Design the plate on which a handheld marble cutter saw slides over tile and granite. Yearly need: 60,000.

Measure sideways from the blade's mid-plane toward the motor, and rearward from the hinge axis. The blade is 2 mm wide at the rim, and the plate lies wholly on the motor side.

Two 2 mm steel pieces are joined permanently to its top, each with two 4.0 mm holes:

- Hinge bracket, 30.4 mm wide and 14 mm long, centred at 28.4 mm under the hinge axis; holes at 23.4 and 33.4 mm sideways.
- Depth strap, 16 mm wide, centred at 20.9 mm, from 115 to 144 mm rearward; holes at 121 and 131 mm.

At full depth the gear case is lowest 67.5 mm rearward, where it stays only 2 mm above the work between 11 and 38 mm sideways, and the guard's edge lands on the plate. Beyond 53 mm the motor stays 5 mm above the work and reaches out to 182 mm.

A 150 N push on the handle can load the strap with 192 N. Expect stone grit and tile joints.

Every tenth of a millimetre under the gear case is lost from the cut, so the plate is only 1.5 mm thick. That leaves 0.5 mm below the case. It is stamped from DC01 sheet, which bends and half-shears without cracking, and zinc plated against rust.

The flat runs from 7.5 mm ahead of the hinge axis to 147 mm behind it, just enough to carry the bracket and the strap's heel. Both ends turn up at 60 degrees, so they ride over tile joints when the saw is pushed or drawn back. The blade-side edge stands 1.9 mm from the rim. The width of 94 mm reaches under the motor, whose weight hangs on that side.

Such thin sheet needs stiffening. Four beads, 0.8 mm high, frame the motor half, where there is height for them and no bracket or strap to help.

Four 3.9 mm pegs, half-sheared 0.8 mm up from the sheet, locate the two pieces for spot welding. Nothing stands below the sole. There are also two 4.5 mm holes.

The part in build123d (millimetres):

```python
"""Shoe.

X runs toward the motor from the plate's middle, which is 49.9 mm from the blade's mid-plane; Y runs forward from the hinge axis, Z up from the sole.
SHOE_EDGE, HINGE_Z and STRAP_Z count from the blade core's far face, so they read 0.6 mm more than from the mid-plane.
"""

from math import cos, radians, sin, tan
from build123d import *

def polar(r, angle, about=(0, 0)):
    return about[0] + r * cos(radians(angle)), about[1] + r * sin(radians(angle))


DRAFT = 1
BLADE_R = 57.5
DEPTH = 34
HINGE_AT = (67.5, -1)
HINGE_Z = 16
HINGE_W = 26
SOLE = DEPTH - BLADE_R
HINGE_H = HINGE_AT[1] - SOLE
SHOE_T, SHOE_W, SHOE_EDGE, SHOE_FRONT, SHOE_REAR, LIP_ANGLE, LIP_L = 1.5, 94, 3.5, 7.5, -147, 60, 3
SHOE_HOLES, SHOE_HOLE_D = [(-34.5, -27), (-41.5, -106)], 4.5
BEADS, BEAD_W, BEAD_R, BEAD_H = [((22, -9), 36, 0), ((14, -136), 52, 0), ((38, -72), 104, 90), ((12, -72), 104, 90)], 4, 1.5, 0.8
PLATE_T = 2
LOCATOR_D = 4
LOCATOR_PITCH = 10
STRAP_R = 143
STRAP_Z = 21.5
STRAP_LOCATORS = 14
STRAP_FROM = -5.5
STRAP_RISE = (polar(STRAP_R - PLATE_T, STRAP_FROM)[1] + HINGE_H - SHOE_T - 2 * PLATE_T) / cos(radians(STRAP_FROM))  # the flat between its bends
STRAP_HEEL = polar(STRAP_RISE, STRAP_FROM - 90, polar(STRAP_R - PLATE_T, STRAP_FROM))[0]
SHOE_MID, PEG_D, PEG_H = SHOE_EDGE + SHOE_W / 2, LOCATOR_D - 0.1, 0.8
SHOE_PEGS = [at for s in (LOCATOR_PITCH / 2, -LOCATOR_PITCH / 2)  # half-shears that locate bracket and strap
             for at in ((HINGE_Z + HINGE_W / 2 - SHOE_MID + s, 0), (STRAP_Z - SHOE_MID, STRAP_LOCATORS - STRAP_HEEL + s))]


def turned(*points):
    """Round about Z, from the (radius, z) corners of its section."""
    with BuildPart() as p:
        with BuildSketch(Plane.XZ):
            Polygon(*points, align=None)
        revolve(axis=Axis.Z)
    return p.part


def peg(d, z0, z1, draft=DRAFT):
    """d across at z0, narrowing toward z1."""
    return turned((0, z0), (d / 2, z0), (d / 2 - abs(z1 - z0) * tan(radians(draft)), z1), (0, z1))


def block(length, width, z0, z1, draft=DRAFT, r=0):
    """length x width at z0, narrowing toward z1."""
    with BuildPart() as p:
        for z, less in ((z0, 0), (z1, abs(z1 - z0) * tan(radians(draft)))):
            with BuildSketch(Plane.XY.offset(z)) as s:
                Rectangle(length - 2 * less, width - 2 * less)
                if r:
                    fillet(s.vertices(), r - less)
        loft(ruled=True)
    return p.part


def sheet(path, thickness, width):
    """A strip across X whose inner face follows the path."""
    with BuildPart() as p:
        with BuildSketch(Plane.YZ):
            with BuildLine():
                add(path)
                offset(amount=thickness, side=Side.RIGHT)
            make_face()
        extrude(amount=width / 2, both=True)
    return p.part


def channel(start, end, t, angle, leg):
    """A floor from start to end, turned up at both ends with a radius of one thickness."""
    with BuildLine() as path:
        left, right = JernArc((start, t), (-1, 0), t, -angle, mode=Mode.PRIVATE), JernArc((end, t), (1, 0), t, angle, mode=Mode.PRIVATE)
        Line(left @ 1 + left % 1 * leg, left @ 1)
        RadiusArc(left @ 1, left @ 0, -t)
        Line(left @ 0, right @ 0)
        add(right)
        Line(right @ 1, right @ 1 + right % 1 * leg)
    return path.line


with BuildPart() as p:
    add(sheet(channel(SHOE_REAR, SHOE_FRONT, SHOE_T, LIP_ANGLE, LIP_L), SHOE_T, SHOE_W))
    for at, length, angle in BEADS:
        for z, mode in ((SHOE_T, Mode.ADD), (0, Mode.SUBTRACT)):
            add(Pos(*at) * Rot(0, 0, angle) * block(length + 2 * BEAD_H, BEAD_W + 2 * BEAD_H, z, z + BEAD_H, 45, BEAD_R + BEAD_H), mode=mode)
    with Locations(*SHOE_PEGS):
        add(peg(PEG_D, SHOE_T, SHOE_T + PEG_H, 0))
        add(peg(PEG_D, 0, PEG_H, 0), mode=Mode.SUBTRACT)
    with Locations(*SHOE_HOLES):
        Hole(SHOE_HOLE_D / 2)

result = p.part
```
